Two folding propeller blades are carried on a drone's motor by this lower hub plate, of which 160 are needed a year. Heights count from the motor's top face, where a 9.97 mm pilot stands 4 mm proud amid four M3 threads on a 23 mm circle, two of them in line with the pivots. Each blade pivots 28 mm from the rotor's axis on a sleeve 7.95 mm across with an M6 bolt through it; the sleeve's ends have 0.3 mm chamfers, and it reaches 1.2 mm into this plate, which must hold it sideways. The blade's root is 24 mm across and 8 mm thick, lies on a 1 mm washer, and has a flat shank 20 mm wide. It must stop at 120 degrees to either side. A cover plate lies 10.7 mm above this one, with key holes over the M3 screws. Each blade pulls outward with up to 1,850 N, and the motor gives 4.4 N m at peak.

The blades' pull decides the material. Half of 1,850 N bears on the sleeve's seat. Past the chamfer that is 7.95 by 0.9 mm, or 129 MPa. 7075-T6 takes that with a wide margin and keeps the M6 threads sound in an 8 mm plate.

Bore, seats and threads are milled in one set-up with the outline, because an off-centre pivot would unbalance the rotor. The plate is 84 mm long and 28 mm wide, swelling to 36 mm round the centre.

A boss stands 7 mm above the plate and does two jobs. Its four slanted faces nearest the pivots meet the flat shanks at 120 degrees, so no extra stop pins are needed. It also holds the M3 screws' heads in 6 mm bores, seated level with the plate's upper face, out of the blades' way. A key reaches them through the cover, so the propeller goes on and off in one piece. The boss leaves 3.7 mm under the cover.

CAD program (CadQuery, mm):

```python
"""Hub plate."""

import math
import cadquery as cq

CLEAR = {3: 3.4, 4: 4.5, 5: 5.5, 6: 6.6}
LEAD_IN = 0.4
PILOT_D = 10
HUB_SCREW_R = 11.5
PIVOT_X = 28
HUB_LOWER_T = 8
PIVOT_D = 8
PIVOT_SEAT = 1.2
FOLD = (-120, 120)
SHANK, BOSS_H = (18, 20), 7  # at each end of its fold, a blade's flat shank meets the boss that the hub's screws are sunk in

PIVOTS = [(-PIVOT_X, 0), (PIVOT_X, 0)]
HUB_SINK = 6


def boss_outline():
    """Its four slanted faces nearest the pivots are the blades' stops."""
    c, s = math.cos(math.radians(FOLD[1])), math.sin(math.radians(FOLD[1]))
    stop = [(PIVOT_X + along * c - SHANK[1] / 2 * s, along * s + SHANK[1] / 2 * c) for along in (7.5, SHANK[0])]
    quarter = [*stop, (HUB_SINK / 2, HUB_SCREW_R + HUB_SINK / 2 + 1)]
    half = quarter + [(-x, y) for x, y in quarter[::-1]]
    return half + [(-x, -y) for x, y in half]


top = HUB_LOWER_T + BOSS_H

hub = (
    cq.Workplane("XY")
    .slot2D(2 * PIVOT_X + 28, 28)
    .extrude(HUB_LOWER_T)
    .union(cq.Workplane("XY").circle(18).extrude(HUB_LOWER_T))
    .edges("|Z")
    .edges(cq.selectors.BoxSelector((1 - PIVOT_X, -20, -1), (PIVOT_X - 1, 20, top)))
    .fillet(24)
)
boss = cq.Workplane("XY").polyline(boss_outline()).close().extrude(top)

plate = (
    hub.union(boss)
    # a through bore with a lead-in at each end
    .copyWorkplane(cq.Workplane("XY", origin=(0, 0, top)))
    .pushPoints([(0, 0)])
    .hole(PILOT_D)
    .edges("%CIRCLE")
    .edges(cq.selectors.RadiusNthSelector(0))
    .chamfer(LEAD_IN)
    # hub screws
    .copyWorkplane(cq.Workplane("XY", origin=(0, 0, top)))
    .polarArray(HUB_SCREW_R, 0, 360, 4)
    .cboreHole(CLEAR[3], HUB_SINK, BOSS_H)
    # pivots
    .copyWorkplane(cq.Workplane("XY", origin=(0, 0, HUB_LOWER_T)))
    .pushPoints(PIVOTS)
    .cboreHole(6, PIVOT_D, PIVOT_SEAT)
)

result = plate
```
